Design the upper cargo tub of a delivery robot: 6 kg of food and drink, at least 15 litres, and a 0.3 litre spill must stay inside. 2,000 a year.

Origin: robot axis at the shelf's top; front is -y; mm.
- Door gear on the shelf is 22 high; two rubber buffers at (±70,-70) are 25. The plate above is at 215. Columns stand at x = ±156.
- The front frame's opening is 304 wide, z 41 to 203. Its curved back face, at y = -194.5 in the middle, takes 3 mm sealing foam, to be squeezed to 2.
- The back plate's face is at y = 178, with 4.5 holes at x = ±45, z 58 and 176.
- At the left, hinge arms swing through the mouth at z 56 to 64 and 183 to 191. Their necks reach x = -124 and y = -119; with the door shut, their feet reach x = -90, forward of y = -165. A door stop hangs from the plate above down to z 183, at x = -144 to -136 and y = -172 to -118.
- At x = 105 a door tongue comes in to y = -128, z 199 to 201. A bolt and a switch meet it from above, forward of y = -135.
- A lamp's two-pole plug must pass the back, which takes a 10 mm hole.

It draws out backward and is wiped clean.

A spill has to meet no joints, so the tub is one ABS moulding, 3 mm thick. Its inside corners are rounded to 12 mm at the mouth and 6 at the back, and to 5 round the back wall, so they wipe out easily.

It is 302 × 188 mm outside at the mouth and reaches back to y = 165. All sides taper by 1° toward the back for the mould. Inside that leaves about 290 × 176 × 347 mm, or nearly 18 litres. The taper lifts the floor by 2 mm at the buffers, and the tub rests on them exactly.

The mouth is cut to the frame's curve, 2 mm behind it, and squeezes the foam along the sill. The sill stands 15 mm above the tub's floor at the front and 9 at the back, which holds about 1.2 litres on the level.

Notches at the left of the mouth clear the hinge arms and the door stop, and one in the roof clears bolt and switch; the tongue passes under the roof. All lie above the spill. Four bosses behind the back wall reach the back plate, so no screw enters the cargo space.

The model, in CadQuery:

```python
"""Upper liner. Here z counts from the floor under the robot; the shelf's top lies at z = 611."""

import math
import cadquery as cq

WALL = 3
DRAFT = math.tan(math.radians(1))
SLIGHT_DRAFT = math.tan(math.radians(0.6))
BOSS_D, PILOT_D = 8.2, 3.3  # for 4.2 tapping screws
CORNER_R = 35
CABINET = [
    (280, 241, 241, 241, 148, 144, 146, 146),
    (330, 241, 241, 241, 148, 144, 146, 146),
    (360, 232, 238, 236, 150.5, 145, 146, 146),
    (400, 214, 231, 226, 150, 145, 146, 147),
    (440, 204, 224, 217, 150, 145, 145, 148),
    (500, 203, 213, 209, 150, 145, 145, 148),
    (560, 203, 201, 207, 150, 145, 145, 148),
    (600, 203, 195, 207, 150, 145, 145, 148),
    (650, 203, 195, 207, 150, 145, 145, 148),
    (700, 203, 197, 207, 150, 145, 146, 148),
    (770, 203, 202, 207, 151, 145, 150, 146),
    (860, 203, 208, 207, 152, 144.5, 157, 141),
    (1010, 203, 212, 207, 153, 144, 164, 135),
]
REBATE = 5.5
FRAME_T = 3
FLOOR_Z = 326
SHELF_Z = 608
HEAD_Z = 826
FLOOR_TOP = FLOOR_Z + FRAME_T
BACK_Y = 178
LINER_W, LINER_BACK, LINER_R = 302, 165, 15
LINER_BUFFER_H = 25
LINER_GAP = 2
CARGO_LAMP_X = 100
CARGO_LAMP_DROP = 30
WIRE_D = 10
HINGE = (-166, -161)
ARM_T = 8
ARM_RISE, ARM_DROP = 56, 32  # lower arm above the plate below, upper arm under the plate above
LEAF_STOP_X = -140
LEAF_STOP_Y = (-172, -118)
LATCH_AT = (105, -138)
LEVELS = {"lower": (FLOOR_TOP, SHELF_Z), "upper": (SHELF_Z + FRAME_T, HEAD_Z)}  # top of the plate below, underside of the plate above


def turned(*points):
    """A round solid about y from the points (r, y) of its section."""
    return cq.Workplane("XY").polyline(points).close().revolve(360, (0, 0), (0, 1))


def boss(at, length=60):
    """A drafted screw boss whose end is at a point; it runs forward into the wall."""
    r, bore, taper = BOSS_D / 2, PILOT_D / 2, length * SLIGHT_DRAFT
    return turned((bore + 0.5, 0), (r, 0), (r + taper, -length), (bore - taper, -length), (bore, -0.5)).translate(at)


def slab(width, height, radius, grow=0.0):
    """A rounded rectangle, as seen from the front."""
    return cq.Sketch().rect(width + 2 * grow, height + 2 * grow).vertices().fillet(radius + grow)


def row_at(z):
    """The cabinet's sizes at a height, on curves that pass through its rows and never overshoot them."""

    def rate(i, c):
        a, b = CABINET[max(0, min(i, len(CABINET) - 2)) :][:2]
        return (b[c] - a[c]) / (b[0] - a[0])

    def slope(i, c):
        p, q = rate(i - 1, c), rate(i, c)
        return 2 * p * q / (p + q) if p * q > 0 else 0

    k = max(0, min(len(CABINET) - 2, sum(row[0] <= z for row in CABINET) - 1))
    a, b = CABINET[k : k + 2]
    h = b[0] - a[0]
    t = (z - a[0]) / h
    return [(1 + 2 * t) * (1 - t) ** 2 * a[c] + t * (1 - t) ** 2 * h * slope(k, c) + t * t * (3 - 2 * t) * b[c] + t * t * (t - 1) * h * slope(k + 1, c) for c in range(1, 8)]


def centre_of(a, b, c):
    """The centre of the arc through three points, each a complex number."""
    w = (c - a) / (b - a)
    return a + (b - a) * (w - abs(w) ** 2) / (2j * w.imag)


def radius_at(z, angle, depth=0.0):
    """How far the skin lies from the robot's axis. A section is a front, two side and a rear arc with rounded corners."""
    front, half, back, fx, fy, bx, by = row_at(z)
    f, b, r = complex(fx, -fy), complex(bx, by), CORNER_R - depth
    way = complex(abs(math.cos(math.radians(angle))), math.sin(math.radians(angle)))
    fore, side, aft = centre_of(-f.conjugate(), (CORNER_R - front) * 1j, f), centre_of(f, half - CORNER_R, b), centre_of(b, (back - CORNER_R) * 1j, -b.conjugate())
    arcs = [(fore, abs(f - fore) + r), (f, r), (side, abs(f - side) + r), (b, r), (aft, abs(b - aft) + r)]
    ends = [p + (p - c) / abs(p - c) * r for p, c in ((f, fore), (f, side), (b, side), (b, aft))]
    centre, radius = arcs[sum(end.imag / abs(end) < way.imag for end in ends)]
    return (centre / way).real + math.sqrt(radius**2 - (centre / way).imag ** 2)


def section(z, radius):
    """A closed level curve through radius(angle)."""
    quarter = (0, 14, 26, 33, 37, 41, 45, 49, 53, 57, 64, 76)
    halves = [[start + q + a for q in (0, 90) for a in quarter] + [start + 180] for start in (0, 180)]

    def point(a):
        return cq.Vector(radius(a) * math.cos(math.radians(a)), radius(a) * math.sin(math.radians(a)), z)

    return cq.Wire.assembleEdges([cq.Edge.makeSpline([point(a) for a in half], parameters=half) for half in halves])


def skin(depth=0.0):
    """The cabinet as one solid, depth under its outer face."""
    return cq.Solid.makeLoft([section(z, lambda a: radius_at(z, a, depth)) for z in range(290, 1000, 26)])


def arm_heights(level):
    """The undersides of a leaf's two hinge arms."""
    below, above = LEVELS[level]
    return below + ARM_RISE, above - ARM_DROP


def liner_span(level):
    """The liner's outside, from its floor to its roof, at the mouth."""
    below, above = LEVELS[level]
    return below + LINER_BUFFER_H - 2, above - 4


def liner_screws(level):
    low, high = liner_span(level)
    return [(x, z) for z in (low + 35, high - 35) for x in (-45, 45)]


def liner_form(level, depth):
    """The liner's outside, depth under its face; it widens toward the front."""
    low, high = liner_span(level)
    outlines = [
        slab(LINER_W, high - low, LINER_R, (y - 185) * DRAFT - depth).moved(cq.Location((0, 0, y)))
        for y in (depth - LINER_BACK, 280)
    ]
    return (
        cq.Workplane("XZ", origin=(0, 0, (low + high) / 2))
        .placeSketch(*outlines)
        .loft(ruled=True)
        .faces(">Y")
        .edges()
        .fillet(8 - depth)
    )


def liner_slots(level):
    """The room for the hinge arms, the leaf's stop, the latch bolt and the shut switch at the liner's mouth."""
    (low, high), side = arm_heights(level), LEAF_STOP_X + ARM_T / 2
    slots = (
        cq.Workplane("XY", origin=(LATCH_AT[0], 0, liner_span(level)[1] - 10))
        .polyline([(-6.5, -200), (6.5, -200), (5, LATCH_AT[1] + 6), (-5, LATCH_AT[1] + 6)])
        .close()
        .extrude(30)
    )
    for bottom, top in ((low, low + ARM_T), (high, LEVELS[level][1])):
        ends = [
            cq.Wire.makePolygon(
                [
                    cq.Vector(HINGE[0], y, bottom - play),
                    cq.Vector(side + play, y, bottom - play),
                    cq.Vector(side + play, y, top + play),
                    cq.Vector(HINGE[0], y, top + play),
                ],
                close=True,
            )
            for y, play in ((-200, 3), (LEAF_STOP_Y[1] + 3, 1.5))
        ]
        slots = slots.union(cq.Workplane(obj=cq.Solid.makeLoft(ends, True)))
    return slots


level = "upper"

(low, high), reach = liner_span(level), BACK_Y - LINER_BACK + 1
part = liner_form(level, 0)
for x, z in liner_screws(level):
    part = part.union(boss((x, BACK_Y, z), reach))
part = part.union(turned((0, 0), (2.1, 0), (2.3, -reach), (0, -reach)).translate((0, BACK_Y, (low + high) / 2)))  # sprue stub
part = part.cut(liner_form(level, WALL))
part = part.intersect(cq.Workplane(obj=skin(REBATE + WALL + LINER_GAP)))
part = part.cut(liner_slots(level))
part = part.cut(cq.Workplane("XZ", origin=(CARGO_LAMP_X, LINER_BACK, high - CARGO_LAMP_DROP)).circle(WIRE_D / 2).extrude(6, both=True))

result = part
```
